Design the piece that brings a red LED's light to the face of a pendant alarm, so that its wearer sees that it is sending. Heights are in mm from the board's face, on the LED's axis.

- LED: size 0603, 1.6 x 0.8, up to 0.8 high.
- Shell: a sleeve, 5.3 outside, ends at 2.3 above the board. Its bore is 3.3, straight up to 4.3, then narrowing by 1° a side.
- The face round the hole lies at 6.4; nothing may stand proud of it.
- The moving button comes within 3 of the axis.
- It goes in from the board's side before the board is fitted, and must stay put when the case is opened for a new cell.
- It may not press on the board or the LED.
- Dry indoor use.

The straight 2 mm of bore is the place to hold it. There the shank is 3.34 mm, a 0.04 mm press fit, so it needs no glue near an optical face. Beyond that the rod drops to 3.1 mm with 1° of draft, about 0.1 mm clear a side, and ends flush at 6.4 mm with a 0.2 mm rounded edge.

A 5.3 mm foot stops against the sleeve's end, which fixes the depth, and it keeps clear of the button. The foot ends 0.2 mm above the board. A pocket, 3.2 mm wide and reaching 1.2 mm above the board, takes in the LED without touching it and gathers its light.

I mould it in smoke-tinted polycarbonate, which is clear and tough enough for the press fit; the tint hides the inside while the lamp is off. The gate goes on the foot's rim, away from both faces that the light passes.

The part in FreeCAD (millimetres):

```python
"""Light pipe."""

import math

import FreeCAD as App
import Part
from FreeCAD import Vector

HALF = 7.2
DRAFT = 1
LAMP_HOLE = 3.3
RECESS = 0.8
FOOT_D, FOOT_H, POCKET_D, POCKET_H = 5.3, 2.3, 3.2, 1.2  # the light pipe's foot, over a 0603 LED
PIPE_PLAY = 0.2
PIPE_EDGE_R = 0.2
PIPE_GRIP, GRIP_H = 0.04, 2  # the light pipe's press fit and its length


def drafted(d, root, z, angle=DRAFT):
    """Radius at height z of a round side that has diameter d at height root and leans in."""
    return d / 2 - (z - root) * math.tan(math.radians(angle))


grip_r = (LAMP_HOLE + PIPE_GRIP) / 2
grip_top = FOOT_H + GRIP_H
tip_d = LAMP_HOLE - PIPE_PLAY
top = HALF - RECESS

points = [
    (0, POCKET_H),
    (drafted(POCKET_D, 0, POCKET_H), POCKET_H),
    (drafted(POCKET_D, 0, PIPE_PLAY), PIPE_PLAY),
    (FOOT_D / 2, PIPE_PLAY),
    (drafted(FOOT_D, PIPE_PLAY, FOOT_H), FOOT_H),
    (grip_r, FOOT_H),
    (grip_r, grip_top),
    (tip_d / 2, grip_top),
    (drafted(tip_d, grip_top, top), top),
    (0, top),
]
profile = Part.makePolygon([Vector(r, 0, z) for r, z in points + points[:1]])
pipe = Part.Face(profile).revolve(Vector(0, 0, 0), Vector(0, 0, 1), 360)
top_edges = [e for e in pipe.Edges if e.BoundBox.ZMin > top - 0.01]
pipe = pipe.makeFillet(PIPE_EDGE_R, top_edges)

result = pipe
Part.show(result)
```
